- Datum: x = 0 is the middle of a metal case's cavity, z = 0 the top of the switch base on which this part is glued.
- Job: close a contact chamber, insulate it from the case, guide a push button and set the switch's height in the case.
- Cavity at z = 0: 39.3 × 13.3 mm, narrowing upward at 1.5° a side. Shoulders at z = 5.7 locate the part.
- Between the shoulders the cavity goes on upward, 26.4 × 13.0 mm, centred on x = −1.65.
- A rubber seal needs a flat roof at z = 8.4, 12 mm across, round the button's axis at x = −8.
- Button: 2.3 mm stem reaching down to z = 3.45. It stops on the roof with 10.4 N.
- Base: a plinth 36.9 × 10.9 mm, 0.8 high, for location.
- Live parts: up to z = 4.2 near the ends, 5.4 at x = 7.
- −10 to +80 °C; 100,000 a year.

An insulating shell that fixes the switch's height must be stiff and stable, so it is glass-filled PBT, injection moulded.

The outside follows the cavity with 0.1 mm of play and the same 1.5° draft. The low ends land on the case's shoulders at z = 5.7, and the middle rises to the seal's roof at 8.4. Walls are 1 mm throughout, which keeps shrinkage even and leaves 4.7 mm of height inside at the ends and 7.4 mm in the middle, enough for the live parts. At the rim the same wall leaves 0.1 mm all round the plinth, which centres the cover for gluing.

A 1 mm roof alone would guide the button badly, so a boss hangs down inside. With the roof it gives a 2.5 mm hole 4 mm long. The boss ends at z = 4.4, clear of the blade.

There are no undercuts, so a plain two-part mould is enough.

The part in CadQuery (millimetres):

```python
"""Switch cover. Heights count from 19.6 mm below the brief's datum, which is FLOOR_Z here."""

import cadquery as cq

AXIS_X = -8
ROOM_L, ROOM_W, ROOM_R, CORE_DRAFT = 39.6, 13.6, 1.8, 1.5
VAULT_X, VAULT_L = -1.65, 27  # the high part of the room, between the case's shoulders
LEDGE_Z = 14.2
SHOULDER_Z = 25.3
FIT, WALL, ROOF_Z, GUIDE_D = 0.1, 1, 28, 2.5
FLOOR_Z = 19.6


def room(inset, top, length=ROOM_L, x=0, edge=0.4):
    """A drafted block that follows the case's inner walls, inset from them."""
    profile = (
        cq.Sketch()
        .rect(length - 2 * inset, ROOM_W - 2 * inset)
        .vertices()
        .fillet(max(ROOM_R - inset, 1))
        .reset()
    )
    block = (
        cq.Workplane("XY", origin=(x, 0, LEDGE_Z))
        .placeSketch(profile)
        .extrude(top - LEDGE_Z, taper=CORE_DRAFT)
    )
    if edge:
        block = block.faces(">Z").edges().fillet(edge)
    return block


def switch_cover_hollow():
    return room(FIT + WALL, SHOULDER_Z - WALL).union(
        room(FIT + WALL, ROOF_Z - WALL, VAULT_L, VAULT_X)
    )


cover = room(FIT, SHOULDER_Z).union(room(FIT, ROOF_Z, VAULT_L, VAULT_X, 0.3))
cover = cover.cut(switch_cover_hollow())
cover = cover.cut(
    cq.Workplane("XY").box(ROOM_L, ROOM_W, FLOOR_Z, centered=(True, True, False))
)

guide = cq.Workplane(obj=cq.Solid.makeCone(2.1, 2.25, 4, pnt=cq.Vector(AXIS_X, 0, ROOF_Z - 4)))
bore = cq.Workplane("XY", origin=(AXIS_X, 0, FLOOR_Z)).circle(GUIDE_D / 2).extrude(ROOF_Z - FLOOR_Z + 1)

result = cover.union(guide).cut(bore)
```
